Under a turning swivel housing, this part clamps a face-seal cartridge in place and leads water at 200 bar on into a spray bar. Taking the housing's underside as zero, its recess is 44 mm wide and 6 mm deep, with two M4 threads in the floor, 16.5 mm either side of the axis. The cartridge's flange is 22 mm wide and fills 4 to 6 mm above zero; its 2 mm drive pin points down at 9 mm radius, 1.5 mm long. Below zero the bar has a 14 mm well, 11 mm deep; two 11 mm channels open into its sides from 4.5 mm below zero, and the well can be sealed only above them. The disc that holds the bar must seat on the housing alone. The seal is changed on a boat's deck, in salt spray. 120 a year.

Water must pass from cartridge to bar without leaking at either joint, and the part must come out from below with two screws. It is turned from 316 in two chuckings.

A flange of 43.94 mm centres in the recess and stops 0.2 mm inside the underside, so the disc bears only on the housing. A spigot of 13.94 mm reaches 6.5 mm into the bar's well, with a groove for a 2 mm O-ring. Another O-ring lies under the cartridge in a 13 mm seat. The bore is 8 mm, and a blind hole takes the drive pin.

Pressure acts upward on the spigot with 3.05 kN and downward inside the upper O-ring with 2.65 kN. The remaining 400 N pushes the carrier home, so the countersunk M4 screws hold it only when the pump is off. Behind the groove the wall is 1.5 mm, with at most 65 MPa.

The part in CadQuery (millimetres):

```python
"""Seal carrier. It clamps the face seal's cartridge in the housing, and leads the water on into the spray bar; the pressure pushes it home."""

import math
import cadquery as cq

CLEAR = {3: 3.4, 4: 4.5, 5: 5.5, 6: 6.6, 8: 9}
SUNK_HEAD = 2.24  # ISO 10642 head, in diameters
SPIGOT_PLAY = 0.03  # on the radius: round the spigot, the carrier's flange and the cartridge's flange
CORD_DEPTH = 1.5
CORD_WIDTH = 2.8
DISC_SPIGOT_R = 7
DISC_SPIGOT_L = 6.5
DISC_CORD_Z = -2.8
WATER_BORE = 8
CARTRIDGE_Z = 4
CARTRIDGE_FLANGE_R = 11
CARTRIDGE_PIN = (9, 0)
CARTRIDGE_PIN_D = 2
CARRIER_R = 22
CARRIER_T = 6
CARRIER_SUNK = 0.2
CARRIER_CORD_R = 6.5
CARRIER_SCREWS = [(0, -16.5), (0, 16.5)]
CARRIER_OUT = [(DISC_SPIGOT_R - SPIGOT_PLAY, -DISC_SPIGOT_L, 0.8), (DISC_SPIGOT_R - SPIGOT_PLAY, CARRIER_SUNK), (CARRIER_R - SPIGOT_PLAY, CARRIER_SUNK, 0.3), (CARRIER_R - SPIGOT_PLAY, CARRIER_T, 0.6)]
CARRIER_IN = [(WATER_BORE / 2, -DISC_SPIGOT_L), (WATER_BORE / 2, CARTRIDGE_Z - CORD_DEPTH), (CARRIER_CORD_R, CARTRIDGE_Z - CORD_DEPTH), (CARRIER_CORD_R, CARTRIDGE_Z),
              (CARTRIDGE_FLANGE_R + SPIGOT_PLAY, CARTRIDGE_Z), (CARTRIDGE_FLANGE_R + SPIGOT_PLAY, CARRIER_T, 0.3)]


def broken(points):
    """A closed outline with each chamfer turned into its two corners."""
    out = []
    for before, here, after in zip(points[-1:] + points, points, points[1:] + points[:1]):
        for other in (before, after) if len(here) > 2 else ():
            share = here[2] / math.dist(here[:2], other[:2])
            out.append((here[0] + (other[0] - here[0]) * share, here[1] + (other[1] - here[1]) * share))
        out += [here] * (len(here) == 2)
    return out


def drilled(d, depth, place, point=118):
    """The room that a twist drill leaves, down from place; depth is that of its full diameter."""
    tip = d / 2 / math.tan(math.radians(point / 2))
    return (
        cq.Workplane("XZ", origin=place)
        .polyline([(0, 0), (d / 2, 0), (d / 2, -depth), (0, -depth - tip)])
        .close()
        .revolve(360, (0, 0, 0), (0, 1, 0))
    )


carrier = (
    cq.Workplane("XZ")
    .polyline(broken(CARRIER_OUT + CARRIER_IN[::-1]))
    .close()
    .revolve(360, (0, 0, 0), (0, 1, 0))
)

groove = (
    cq.Workplane("XY", origin=(0, 0, DISC_CORD_Z - CORD_WIDTH / 2))
    .circle(DISC_SPIGOT_R + 1)
    .circle(DISC_SPIGOT_R - CORD_DEPTH)
    .extrude(CORD_WIDTH)
)
carrier = carrier.cut(groove)

underside = cq.Plane(origin=(0, 0, CARRIER_SUNK), xDir=(1, 0, 0), normal=(0, 0, -1))
carrier = (
    carrier.copyWorkplane(cq.Workplane(underside))
    .pushPoints(CARRIER_SCREWS)
    .cskHole(CLEAR[4], SUNK_HEAD * 4, 90)
)

carrier = carrier.cut(drilled(CARTRIDGE_PIN_D + 0.2, CARTRIDGE_PIN_D, (*CARTRIDGE_PIN, CARTRIDGE_Z)))

result = carrier
```
